A vacuum pump's display unit, 0.4 kg, is put into a console of 1.5 mm sheet steel that slopes at 62°, and must come out again from the front without anyone reaching behind the sheet. This part lies on the sheet's back along the unit's upper edge, and a second one along its lower edge, to give the unit's screws a firm thread: they are M3 × 8, stand 45.75 mm either side of the unit's middle and pass through its 2.5 mm front plate and the sheet. On the same line the sheet has a 4.5 mm hole 61 mm either side of the middle, beyond the front plate's edge at 53.15 mm; the cut-out for the unit's body begins 9.25 mm from the line, the place is dry, and 40 machines a year take 80 pieces.

In 1.5 mm sheet an M3 screw would find three turns. Behind front plate and sheet, 8 − 2.5 − 1.5 = 4 mm of it is left, so a 5 mm strip gives eight turns and still covers the tip.

The strip is laser-cut from S235, 136 × 12 mm, and tapped right through: M3 at 45.75 mm and M4 at 61 mm either side of the middle. The M4 screws hold it to the sheet. Their 8 mm heads keep 3.9 mm from the front plate, so the unit comes out while the strip stays where it is, with its threads in line.

With 6 mm on each side of the holes, the strip ends 3.25 mm short of the cut-out and leaves the unit's body free. It is zinc-plated, because 5 µm protects the steel and leaves the small threads usable.

The part in CadQuery (millimetres):

```python
"""Display rail."""

import cadquery as cq

RAIL_SCREWS = 122
RAIL_T = 5
DISPLAY_SCREWS = 91.5


def make_display_rail():
    return (
        cq.Workplane("XY")
        .box(RAIL_SCREWS + 14, 12, RAIL_T, centered=(True, True, False))
        .translate((0, 0, -RAIL_T))
        .edges("|Z")
        .fillet(2)
        .cut(screw_holes(RAIL_SCREWS, 4))
        .cut(screw_holes(DISPLAY_SCREWS, 3))
    )


def screw_holes(spacing, diameter):
    return (
        cq.Workplane("XY")
        .pushPoints([(-spacing / 2, 0), (spacing / 2, 0)])
        .circle(diameter / 2)
        .extrude(-RAIL_T)
    )


result = make_display_rail()
```
